- Floor pan of a small self-driving cat toy; 200,000 a year.
- Datum: floor under the rear axle; X ahead, Y left, Z up, in mm. Underside at least 3 above the floor.
- Upper shell: meets it at Z 12, 61 wide, X -27.2 to 76.5. Its 2 mm screws enter from below; its bosses end at (-17.8, ±10.8, 20) and (52.5, ±15.3, 25).
- Rear wheels: 24 x 5, centres Y ±15, Z 12. They throw up lint.
- Drive unit: lugs at X -11.3 and 26.6, Y -5, Z 12.8; reaches down to Z 3.85.
- Caster: 2 mm pivot at X 57, clipped above Z 24; thrust face Z 14; disc 14.8 across from Z 10.5; stop lug to radius 9.4, swing -35° to 145°; 28 N up, 4 off the pivot.
- Circuit board: underside Z 14.1, screws (17.4, -23.4) and (38.5, -1).
- Cell: 32 x 5 x 20 on edge, centre (30.5, 17.2). A foam pad, 26 x 2 x 16, presses it from the left and is squeezed by 0.5.
- Belly openings: 8 mm button at (22.8, -16.6); plug body 12.35 x 6.5 at (38.5, -12), closed by a 13 x 9 flap. The flap's strap, 8 wide, ends in an eye of 4.72 bore round the board's post at (38.5, -1).

Nearly every unit hangs on this piece, so it is one ABS injection moulding with posts, walls and bearing formed in place. The floor is 1.3 mm thick and lies 3.5 mm up.

The caster's load tilts its pivot with 28 x 4 = 112 N mm. A bearing 10 mm long, 2.1 mm in bore, spreads that. It stands on the roof of a 20 mm pocket, in which a stepped arc stops the lug at both angles.

The wheel slots are 6.6 mm wide, 0.8 mm clear on each side of the tyre. A wall 0.8 mm ahead of each tread screens the cell and board from lint. The cell lies against a flat wall of about its own size.

Shell screws sit in hollow towers, so no head reaches the floor. Four lengths of lip locate the upper shell. Bosses and ribs are drafted, and the main inside corners have R0.65.

CAD program (FreeCAD, mm):

```python
"""Base."""

import math
import FreeCAD as App
import Part
from FreeCAD import Vector

BELLY_Z = 3.5  # underside of the base
WALL, DOME_WALL, RIB, TALL_RIB, DRAFT, FINE_DRAFT = 1.3, 1.4, 1.1, 1.35, 1, 0.6
FLOOR_Z, RIM_Z = BELLY_Z + WALL, 12
RIM = (30.5, -27.2, 9, 76.5, 2.2, 1.9)  # where base and dome meet
BASE = [(BELLY_Z, 27, -23, 9, 73.5, 2.5, 1.9),
        (4.3, 28, -24, 9, 74.5, 2.45, 1.9),
        (6, 29.2, -25.3, 9, 75.5, 2.35, 1.9),
        (9, 30.1, -26.6, 9, 76.2, 2.25, 1.9),
        (RIM_Z, *RIM)]
LIP_H, LIP_T, LIP_L, LIP_PLAY, SIDE_LIP_X = 1.5, 1.2, 12, 0.25, 2  # locating lip
SCREW_D = 2
PILOT_D, PILOT_DEPTH, PILOT_FLOOR, CLEAR_D, BOSS_D = 1.6, 8, 1, 2.2, 4.4
TOWER_D, WELL_D = 7, 4.9  # sunk screw seats
TOWERS = [(x, side * y, top) for x, y, top in ((-17.8, 10.8, 20), (52.5, 15.3, 25)) for side in (-1, 1)]
WHEEL_D, WHEEL_W, TRACK = 24, 5, 30  # rear wheels, large enough to keep the gear case above the belly
AXLE_Z = WHEEL_D / 2
WHEEL_SLOT, WHEEL_RIM, CASE_WINDOW_L = (23.4, 6.6), (1.3, 2), 8.4  # openings in the belly
GUARD_X, GUARD_Y, GUARD_TOP = WHEEL_D / 2 + 0.8, (11.6, 20), WHEEL_D + 0.8  # walls that keep what the treads throw off cell, motor and board
ROOT_R = 0.4  # round at the root of a post or of the pivot's bearing
BASE_CORNER_R = WALL / 2
CASE_Y = -5
CASE_DEPTH = 7
LUGS_X = (-11.3, 26.6)
LUG_Y = 0.8
WHEELBASE, TRAIL, STEER = 53, 4, 35
SWING = (-STEER, 180 - STEER)  # in reverse the fork falls to either stop, and at both the wheel steers the same way
SWIVEL_X = WHEELBASE + TRAIL
POCKET_D, POCKET_Z, POCKET_WALL = 20, 12.1, 1.2
DISC_D = 14.8
DISC_Z = 10.5
DISC_PLAY = 0.7  # the disc's rim stays clear of the stop arc's rounded root as the fork tilts in its bearing
STOP_LUG_W = 2.4
FORK_HUB_D = 4.4
THRUST_Z = 14
PIVOT_D = 2
PIVOT_PLAY = 0.1
PIVOT_TOP = 24
PIVOT_BOSS_D = 4.8
BOARD_Z = 14.1
PORT_AT = (38.5, -12)
FLAP = (13, 9)
TETHER_W, TETHER_STEP, TETHER_L, TETHER_EYE, TETHER_SEAT_D = 8, 6.8, 11, (9.4, 4.72, 2.2), 4.8
KERB_H, NAIL_NOTCH = 3, (4.4, 0.9)
BOARD_SCREWS = [(17.4, -23.4), (PORT_AT[0], PORT_AT[1] + TETHER_L)]
BUTTON_AT = (22.8, -16.6)
BUTTON_D = 8
BUTTON_FLANGE_D = 10
COLLAR_Z = 7.3
CELL, CELL_AT, CELL_PLAY = (32, 5, 20), (30.5, 17.2), 0.35  # 502030 pouch with its protection board, on edge
PAD, PAD_X, PAD_Z, PAD_SQUEEZE = (26, 2, 16), 28.7, 14, 0.5
CELL_RIBS_X = (23, 34)


def outline_points(s, half, low, mid, high, n_low, n_high):
    """24 points round a level egg-shaped section at height s: 2 x half wide at mid, reaching from low to high along x.
    n is how full each side is (2: an ellipse)."""
    points = []
    for end, power, way in ((high, n_high, 1), (low, n_low, -1)):
        turns = [k * math.pi / 200 for k in range(201)]
        fine = [Vector(mid + (end - mid) * abs(math.sin(t)) ** (2 / power),
                       -way * half * math.copysign(abs(math.cos(t)) ** (2 / power), math.cos(t)), s) for t in turns]
        run = [0]
        for a, b in zip(fine, fine[1:]):
            run.append(run[-1] + (b - a).Length)
        for k in range(12):
            d = run[-1] * k / 12
            i = max(j for j in range(200) if run[j] <= d)
            points.append(fine[i] + (fine[i + 1] - fine[i]) * ((d - run[i]) / (run[i + 1] - run[i])))
    return points


def egg(*row):
    curve = Part.BSplineCurve()
    curve.interpolate(Points=outline_points(*row), PeriodicFlag=True, Parameters=[float(k) for k in range(25)])
    return Part.Wire([curve.toShape()])


def even(rows, count):
    """Rows at even steps, on curves that pass through the given ones and never overshoot them."""
    steps = [math.hypot(b[0] - a[0], max(abs(b[i] - a[i]) for i in (1, 2, 4))) for a, b in zip(rows, rows[1:])]
    rates = [[(v - u) / h for u, v in zip(a, b)] for a, b, h in zip(rows, rows[1:], steps)]
    slopes = [rates[0], *([2 * p * q / (p + q) if p * q > 0 else 0 for p, q in zip(a, b)] for a, b in zip(rates, rates[1:])), rates[-1]]
    out = []
    for i in range(count):
        s, k = i * sum(steps) / (count - 1), 0
        while k < len(steps) - 1 and s > steps[k]:
            s, k = s - steps[k], k + 1
        t, h = s / steps[k], steps[k]
        out.append([(1 + 2 * t) * (1 - t) ** 2 * a + t * (1 - t) ** 2 * h * p + t * t * (3 - 2 * t) * b + t * t * (t - 1) * h * q
                    for a, b, p, q in zip(rows[k], rows[k + 1], slopes[k], slopes[k + 1])])
    return out


def inset(rows, wall, first, last):
    """The rows of the room that lies one wall inside a body, between the stations first and last."""
    fine, out = even(rows, 600), []
    stations = [first, last] + [r[0] for r in fine if first + 0.01 < r[0] < last - 0.01]
    for s in sorted(stations):
        row = min(fine, key=lambda r: abs(r[0] - s))
        near = [(r, math.sqrt(wall ** 2 - (r[0] - s) ** 2)) for r in fine if abs(r[0] - s) < wall]
        half, low, high = min(r[1] - d for r, d in near), max(r[2] + d for r, d in near), min(r[4] - d for r, d in near)
        if half > wall / 8 and high - low > wall / 4:
            out.append((s, half, low, low + (high - low) * min(max((row[3] - low) / (high - low), 0.2), 0.8), high, *row[5:]))
    return out


def loft(wires):
    return Part.makeLoft(wires, True, False, False, 8)


def body(rows, count=12):
    return loft([egg(*row) for row in even(rows, count)])


def plan(row, z=0, less=0):
    """A level egg-shaped outline at height z, smaller all round by less."""
    half, rear, widest, front, *fullness = row
    return egg(z, half - less, rear + less, widest, front - less, *fullness)


def boss(x, y, z0, z1, d):
    """A drafted boss or cored hole, d across at z0 and narrowing toward z1."""
    height = abs(z1 - z0)
    return Part.makeCone(d / 2, d / 2 - height * math.tan(math.radians(DRAFT)), height, Vector(x, y, z0), Vector(0, 0, z1 - z0))


def rib(a, b, z0, z1, thick=RIB):
    """A drafted rib from a to b in plan, with its root at z0."""
    a, b = Vector(*a, z0), Vector(*b, z0)
    u, v, height = (b - a).Length / 2, thick / 2, z1 - z0
    less = height * math.tan(math.radians(FINE_DRAFT))
    wedge = Part.makeWedge(-u, 0, -v, less - v, less - u, u, height, v, v - less, u - less)
    upright = App.Rotation(Vector(1, 0, 0), 90)
    wedge.Placement = App.Placement((a + b) * 0.5, App.Rotation(Vector(1, 0, 0), b - a) * upright)
    return wedge


def bore(x, y, z0, z1, d, lead_in=0.2):
    """A straight hole from z0 to z1, with a lead-in at z0."""
    at, way = Vector(x, y, z0), Vector(0, 0, z1 - z0)
    hole = Part.makeCylinder(d / 2, abs(z1 - z0), at, way)
    return hole.fuse(Part.makeCone(d / 2 + lead_in, d / 2, lead_in, at, way))


def blend(x, y, z, d, radius=ROOT_R):
    """The round at the root of a boss that is d across there."""
    r = d / 2 - 0.03
    start, end = Vector(r + radius, 0, 0), Vector(r, 0, radius)
    middle = Vector(r + radius * (1 - math.sqrt(0.5)), 0, radius * (1 - math.sqrt(0.5)))
    outline = Part.makePolygon([end, Vector(r - 0.3, 0, radius), Vector(r - 0.3, 0, -0.2), Vector(r + radius, 0, -0.2), start])
    profile = Part.Face(Part.Wire(outline.Edges + [Part.Arc(start, middle, end).toShape()]))
    return profile.revolve(Vector(0, 0, 0), Vector(0, 0, 1), 360).translated(Vector(x, y, z))


def corners(shape, inside=True):
    """The edges at which two faces meet in a sharp inside corner, or else in an outside one."""
    found = []
    for edge in shape.Edges:
        faces = shape.ancestorsOfType(edge, Part.Face)
        if len(faces) < 2:
            continue
        middle = edge.valueAt((edge.FirstParameter + edge.LastParameter) / 2)
        a, b = [face.normalAt(*face.Surface.parameter(middle)) for face in faces[:2]]
        if math.degrees(a.getAngle(b)) > 30 and shape.isInside(middle + (a - b) * 0.02, 1e-6, False) == inside:
            found.append(edge)
    return found


def widened(d, height):
    """The root of a drafted boss whose tip is d across."""
    return d + 2 * abs(height) * math.tan(math.radians(DRAFT))


def pilot(x, y, z0, z1):
    """The drafted hole in which a screw cuts its thread, with a lead-in at z0."""
    slope = math.tan(math.radians(FINE_DRAFT))
    mouth = PILOT_D / 2 + SCREW_D * slope
    at, way = Vector(x, y, z0), Vector(0, 0, z1 - z0)
    hole = Part.makeCone(mouth, mouth - abs(z1 - z0) * slope, abs(z1 - z0), at, way)
    return hole.fuse(Part.makeCone(mouth + 0.3, mouth - 0.1, 0.4, at, way))


def base_room(wall):
    return body(inset(BASE, wall, first=BELLY_Z + wall, last=RIM_Z))


def rounded_box(x, y, z, length, width, height, radius):
    """A box with rounded upright edges that stands at z, centred on x and y."""
    box = Part.makeBox(length, width, height, Vector(x - length / 2, y - width / 2, z))
    return box.makeFillet(radius, [e for e in box.Edges if e.BoundBox.ZLength > height / 2])


def flap_block(more, z, height):
    """The port flap and its strap as far as the step, grown by more."""
    strap_w = TETHER_W + 2 * more
    flap = rounded_box(*PORT_AT, z, FLAP[0] + 2 * more, FLAP[1] + 2 * more, height, 2 + more)
    strap = Part.makeBox(strap_w, TETHER_STEP + min(more, 0.2), height, Vector(PORT_AT[0] - strap_w / 2, PORT_AT[1], z))
    return flap.fuse(strap).removeSplitter()


CELL_SIDES = (CELL_AT[1] - CELL[1] / 2, CELL_AT[1] + CELL[1] / 2)
PAD_Y = CELL_SIDES[1] - PAD_SQUEEZE
RECESS_D = FORK_HUB_D + 0.8


def base_walls():
    """What stands on the floor as a wall, with its roots and upright corners rounded. The side wall cuts it off."""
    root, low, side = FLOOR_Z - 0.4, RIM_Z - 0.5, RIM[0] + 2
    guard_x, cell_end_x = GUARD_X + TALL_RIB / 2, CELL_AT[0] + CELL[0] / 2 + CELL_PLAY + RIB / 2
    cell_wall_y, pad_wall_y = CELL_SIDES[0] - TALL_RIB / 2, PAD_Y + PAD[1] + TALL_RIB / 2 - 0.1
    beyond = Part.makeBox(4 * RIM[3], 4 * side, RIM_Z, Vector(-2 * RIM[3], -2 * side, -0.2))
    beyond = beyond.cut(base_room(WALL / 2))
    floor = Part.makeBox(2 * RIM[3], 3 * side, FLOOR_Z - root, Vector(-RIM[3], -1.5 * side, root))
    # the pouch lies on a flat wall of its own size, and the pad's wall faces it
    parts = [rib((guard_x, cell_wall_y), (cell_end_x + RIB / 2, cell_wall_y), root, FLOOR_Z + CELL[2] - 0.3, TALL_RIB),
             rib((guard_x, pad_wall_y), (PAD_X + PAD[0] / 2 + 0.3, pad_wall_y), root, PAD_Z + PAD[2] / 2 + 0.3, TALL_RIB)]
    # front end of the cell's pocket, and ribs that tie the pad's wall to the side
    for x, y in [(cell_end_x, cell_wall_y), *[(x, pad_wall_y) for x in CELL_RIBS_X]]:
        parts.append(rib((x, y), (x, side), root, low))
    # wheel wells with their guards, which run on low to the sides; the left one closes the cell's pocket
    for way, end in ((1, pad_wall_y + TALL_RIB / 2), (-1, GUARD_Y[1])):
        parts.append(rib((guard_x, way * GUARD_Y[0]), (guard_x, way * end), root, GUARD_TOP, TALL_RIB))
        parts.append(rib((guard_x, way * GUARD_Y[0]), (guard_x, way * side), root, low, TALL_RIB))
    rear, width = WHEEL_SLOT[0] / 2 + WHEEL_RIM[0], TRACK + WHEEL_SLOT[1] + 2 * WHEEL_RIM[0]
    rims = Part.makeBox(guard_x + rear, width, WHEEL_RIM[1], Vector(-rear, -width / 2, root))
    rims = rims.makeFillet(1, [e for e in rims.Edges if e.CenterOfMass.x < 1 - rear and e.BoundBox.ZLength > WHEEL_RIM[1] / 2])
    between = TRACK - WHEEL_W
    rims = rims.cut(Part.makeBox(2 * WHEEL_D, between, WHEEL_RIM[1], Vector(-WHEEL_D, -between / 2, root)))
    parts += rims.Solids
    # kerb round the port flap
    parts.append(flap_block(0.2 + RIB, root, KERB_H))
    walls = floor.multiFuse(parts).removeSplitter()
    walls = walls.makeFillet(BASE_CORNER_R, [e for e in corners(walls) if e.BoundBox.ZMin < low - 1])
    return walls.cut(beyond)


def swivel_room():
    """The round pocket under the base, less the stepped arc that stops the fork."""
    height = POCKET_Z - DISC_Z
    arc = Part.makeCylinder(POCKET_D / 2 + 0.3, height).cut(Part.makeCylinder(DISC_D / 2 + DISC_PLAY, height))
    swing = Part.makeBox(2 * POCKET_D, POCKET_D, height, Vector(-POCKET_D, -(STOP_LUG_W + 0.04) / 2, 0))
    swing.rotate(Vector(0, 0, 0), Vector(0, 0, 1), SWING[0])
    arc = arc.cut(swing).translated(Vector(SWIVEL_X, 0, DISC_Z))
    room = boss(SWIVEL_X, 0, BELLY_Z, POCKET_Z, POCKET_D).cut(arc)
    edges = [e for e in corners(room, inside=False) if isinstance(e.Curve, Part.Circle) and e.CenterOfMass.z > FLOOR_Z]
    return room.makeFillet(BASE_CORNER_R, edges)


root = FLOOR_Z - 0.4
# four lengths of lip locate the dome
lips = rib((RIM[1], 0), (RIM[3], 0), root, RIM_Z + LIP_H, LIP_L)
lips = lips.fuse(rib((SIDE_LIP_X, -RIM[0]), (SIDE_LIP_X, RIM[0]), root, RIM_Z + LIP_H, LIP_L))
inside = DOME_WALL + LIP_PLAY + LIP_T
lips = lips.cut(loft([plan(RIM, root, inside + 0.2), plan(RIM, RIM_Z + LIP_H, inside)]))
proud = loft([plan(RIM, RIM_Z, DOME_WALL + LIP_PLAY), plan(RIM, RIM_Z + LIP_H, DOME_WALL + LIP_PLAY + 0.25)])
lips = lips.common(base_room(WALL / 2).fuse(proud))

base = body(BASE).cut(base_room(WALL))
base = base.fuse(lips)
base = base.fuse(base_walls())

# slots for the wheels, and the window that locates the gear case
for y in (-TRACK / 2, TRACK / 2):
    base = base.cut(rounded_box(0, y, BELLY_Z, *WHEEL_SLOT, 4, 2))
window_w = TRACK / 2 + CASE_Y + CASE_DEPTH
base = base.cut(rounded_box(0, CASE_Y + CASE_DEPTH + 0.1 - window_w / 2, BELLY_Z, CASE_WINDOW_L, window_w, 4, 0.5))

# screw towers for the dome, and posts for the gear case and the board
for x, y, top in TOWERS:
    base = base.fuse(boss(x, y, root, top, TOWER_D))
    base = base.fuse(blend(x, y, FLOOR_Z, TOWER_D, radius=BASE_CORNER_R))
    base = base.cut(boss(x, y, BELLY_Z, top - WALL, WELL_D))
    base = base.cut(bore(x, y, top, top - WALL, CLEAR_D))
# straight seat for the eye of the flap's strap
base = base.fuse(Part.makeCylinder(TETHER_SEAT_D / 2, TETHER_EYE[2], Vector(*BOARD_SCREWS[1], FLOOR_Z)))
for x, y, top in [(x, CASE_Y, AXLE_Z + LUG_Y) for x in LUGS_X] + [(x, y, BOARD_Z) for x, y in BOARD_SCREWS]:
    base = base.fuse(boss(x, y, root, top, widened(BOSS_D, top - root)))
    base = base.fuse(blend(x, y, FLOOR_Z, widened(BOSS_D, top - FLOOR_Z)))
    base = base.cut(pilot(x, y, top, max(top - PILOT_DEPTH, BELLY_Z + PILOT_FLOOR)))

# swivel pocket, with the pivot's bearing
housing = boss(SWIVEL_X, 0, root, POCKET_Z + POCKET_WALL, POCKET_D + 2 * POCKET_WALL)
housing = housing.makeFillet(BASE_CORNER_R + POCKET_WALL, [e for e in housing.Edges if e.CenterOfMass.z > POCKET_Z])
base = base.fuse(housing)
base = base.fuse(blend(SWIVEL_X, 0, FLOOR_Z, POCKET_D + 2 * POCKET_WALL, radius=BASE_CORNER_R))
base = base.fuse(boss(SWIVEL_X, 0, POCKET_Z + POCKET_WALL, THRUST_Z + WALL, RECESS_D + 2 * WALL))
base = base.fuse(blend(SWIVEL_X, 0, POCKET_Z + POCKET_WALL, RECESS_D + 2 * WALL))
base = base.fuse(boss(SWIVEL_X, 0, THRUST_Z + WALL, PIVOT_TOP, PIVOT_BOSS_D))
base = base.fuse(blend(SWIVEL_X, 0, THRUST_Z + WALL, PIVOT_BOSS_D))
base = base.cut(swivel_room())
base = base.cut(boss(SWIVEL_X, 0, POCKET_Z, THRUST_Z, RECESS_D))
base = base.cut(bore(SWIVEL_X, 0, THRUST_Z, PIVOT_TOP, PIVOT_D + PIVOT_PLAY))

# button collar, with a dished mouth for the fingertip
base = base.fuse(boss(*BUTTON_AT, root, COLLAR_Z, BUTTON_FLANGE_D + 0.6))
base = base.fuse(blend(*BUTTON_AT, FLOOR_Z, BUTTON_FLANGE_D + 0.6, radius=BASE_CORNER_R))
base = base.cut(boss(*BUTTON_AT, COLLAR_Z, BELLY_Z, BUTTON_D + 0.5))
base = base.cut(Part.makeCone(BUTTON_D / 2 + 0.9, BUTTON_D / 2 + 0.1, 0.8, Vector(*BUTTON_AT, BELLY_Z)))

# window for the port flap, with a flat way for its strap and a notch for a fingernail; it takes a USB Type-C plug's 12.35 x 6.5 body
base = base.cut(flap_block(0.2, BELLY_Z, WALL + KERB_H))
way_w, way_l = TETHER_W + 0.4, 2 * (BASE_CORNER_R + 0.4)
base = base.cut(Part.makeBox(way_w, way_l, KERB_H, Vector(PORT_AT[0] - way_w / 2, PORT_AT[1] + TETHER_STEP - way_l / 2, FLOOR_Z)))
base = base.cut(Part.makeCone(NAIL_NOTCH[0] / 2, 1, NAIL_NOTCH[1], Vector(PORT_AT[0], PORT_AT[1] - FLAP[1] / 2, BELLY_Z)))

result = base.removeSplitter()
Part.show(result)
```
